- Seals the joint between the housing and back cap of an air tool, and presses the motor inside against its shoulder.
- Datum: the tool's axis; X across, Y up.
- Joint face: 46 mm wide, from Y = -23.7 to 23.5. Flanks of 72 mm radius above and 150 below; corners of 5.5 and 5.2 mm. On top of the housing's face stands a pad 22 mm wide, up to Y = 27.4 at its sides and 27.8 in the middle.
- Four M4 screws at (±6, 23.2) and (±16.7, -17.7).
- 3 mm pin at (0, 16.8). Air ports, 5 mm, at (±14, 5.5).
- Vent passages: two notches in the rim of the motor's rear plate, 42 degrees to each side of +Y, 8.5 mm wide and 2.5 mm deep.
- Air chambers open in the cap's face: the supply's, one for each port, and the vent's. The lands between them are down to 2.8 mm wide. The vent's chamber lies over the axis, where it is 12 mm wide and reaches from Y = -7 to 13.
- The motor's rear plate, 41 mm across, is nominally flush with the housing's face but varies by tenths. At its centre a bearing's outer ring, 15 mm across, is to be held; the inner ring, up to 9 mm across, turns.
- Gap between the faces when screwed down: 0.75 mm.
- 6.3 bar, oil. 8,000 a year.

The joint has to seal and also act as a spring, because the motor's length varies. That rules out paper or a liquid sealant. Nitrile sheet resists the oil. At 1 mm thick it is squeezed by a quarter in the 0.75 mm gap, and so still presses on a motor that is slightly short.

The outline follows the housing's joint face, but stays 0.2 mm below the top of its pad. Holes for the screws are 4.2 mm and for the pin 3.1 mm, which places the sheet while the cap goes on. Ports are cut to their own size. The vents' slots, 8.5 x 5 mm, are centred on the rear plate's rim: the inner half matches the notch, and the outer half lies over the housing's face.

The centre hole is 12 mm. It clears the turning inner ring and leaves 1.5 mm of rubber to hold the outer one. The cap backs only about a third of that rubber, mainly at left and right, as the vent's chamber lies behind the rest. The hole is no wider than that chamber, so the lands round it stay fully covered.

A steel-rule die cuts everything in one stroke. Such a die needs wide webs; the narrowest here is 2.1 mm, above the upper screws.

CAD program (FreeCAD, mm):

```python
"""Gasket."""

from math import cos, radians, sin, tan
import FreeCAD as App
import Part
from FreeCAD import Vector

BARREL_R = 23
GASKET_T = 1
UPPER_ARCS, LOWER_ARCS = [(72, 14.5), (5.5, 80)], [(150, 7), (5.2, 84)]  # flank and corner: radius, and the angle where it ends
PAD_W = 22
PAD_Y = 27.4
PAD_R = 3
MOTOR_BORE = 41
UPPER_SCREWS, LOWER_SCREWS = [(-6, 23.2), (6, 23.2)], [(-16.7, -17.7), (16.7, -17.7)]
SCREW_D = 4
PORT = (14, 5.5)
PORT_D = 5
FLUE_ANGLE = 42
FLUE_W = 8.5
FLUE_DEPTH = 2.5
KEY_Y = 16.8
KEY_HOLE = 3.1


def polar(r, angle):
    return r * cos(radians(angle)), r * sin(radians(angle))


def both(half):
    """An outline from its right half."""
    return [*half, *[(-x, y) for x, y in reversed(half)]]


def half_section(rows, way):
    """Points of the tangent arcs of the upper (1) or lower (-1) half, from right to left."""
    x, y, start = BARREL_R, 0, 0
    points = [(x, y)]
    for r, stop in rows:
        dx, dy = polar(r, start)
        cx, cy = x - dx, y - dy
        for angle in ((start + stop) / 2, stop):
            dx, dy = polar(r, angle)
            x, y = cx + dx, cy + dy
            points.append((x, way * y))
        start = stop
    r = x / cos(radians(start))
    top = (0, way * (y + r - r * sin(radians(start))))
    outline = both(points)
    return [*outline[:5], top, *outline[5:]]


def plate(edges):
    """A plate of the gasket's thickness from its outline."""
    return Part.Face(Part.Wire(edges)).extrude(Vector(0, 0, GASKET_T))


def section():
    """The body's outline of tangent arcs."""
    edges = []
    for points in (half_section(UPPER_ARCS, 1), half_section(LOWER_ARCS, -1)[::-1]):
        points = [Vector(x, y, 0) for x, y in points]
        for i in range(1, 10, 2):
            edges.append(Part.Arc(points[i - 1], points[i], points[i + 1]).toShape())
    return edges


def pad(top):
    """The pad's outline, with rounded corners."""
    corners = [(PAD_W / 2, 16), (PAD_W / 2, top), (0, top + 0.4), (-PAD_W / 2, top), (-PAD_W / 2, 16)]
    corners = [Vector(x, y, 0) for x, y in corners]
    arcs = []
    for i, corner in enumerate(corners):
        back = (corners[i - 1] - corner).normalize()
        ahead = (corners[(i + 1) % len(corners)] - corner).normalize()
        inward = (back + ahead).normalize()
        half_angle = back.getAngle(ahead) / 2
        setback = PAD_R / tan(half_angle)
        middle = corner + inward * (PAD_R / sin(half_angle) - PAD_R)
        arcs.append((corner + back * setback, middle, corner + ahead * setback))
    edges = []
    for i, arc in enumerate(arcs):
        edges.append(Part.Arc(*arc).toShape())
        edges.append(Part.LineSegment(arc[2], arcs[(i + 1) % len(arcs)][0]).toShape())
    return edges


def slot(length, width):
    """The outline of a slot along X, centred on the origin."""
    r = width / 2
    a = length / 2 - r
    return [
        Part.LineSegment(Vector(-a, -r, 0), Vector(a, -r, 0)).toShape(),
        Part.Arc(Vector(a, -r, 0), Vector(a + r, 0, 0), Vector(a, r, 0)).toShape(),
        Part.LineSegment(Vector(a, r, 0), Vector(-a, r, 0)).toShape(),
        Part.Arc(Vector(-a, r, 0), Vector(-a - r, 0, 0), Vector(-a, -r, 0)).toShape(),
    ]


GASKET_HOLES = [*[(x, y, SCREW_D + 0.2) for x, y in UPPER_SCREWS + LOWER_SCREWS], (0, KEY_Y, KEY_HOLE), (0, 0, 12), (*PORT, PORT_D), (-PORT[0], PORT[1], PORT_D)]

gasket = plate(section()).fuse(plate(pad(PAD_Y - 0.2)))

# Two slots for the vents, centred on the rim of the motor's rear plate.
flue_x, flue_y = polar(MOTOR_BORE / 2, 90 - FLUE_ANGLE)
for way in (-1, 1):
    flue = plate(slot(FLUE_W, 2 * FLUE_DEPTH))
    flue.Placement = App.Placement(
        Vector(way * flue_x, flue_y, 0), App.Rotation(Vector(0, 0, 1), -way * FLUE_ANGLE)
    )
    gasket = gasket.cut(flue)

for x, y, d in GASKET_HOLES:
    gasket = gasket.cut(Part.makeCylinder(d / 2, GASKET_T + 2, Vector(x, y, -1)))

result = gasket.removeSplitter()
Part.show(result)
```
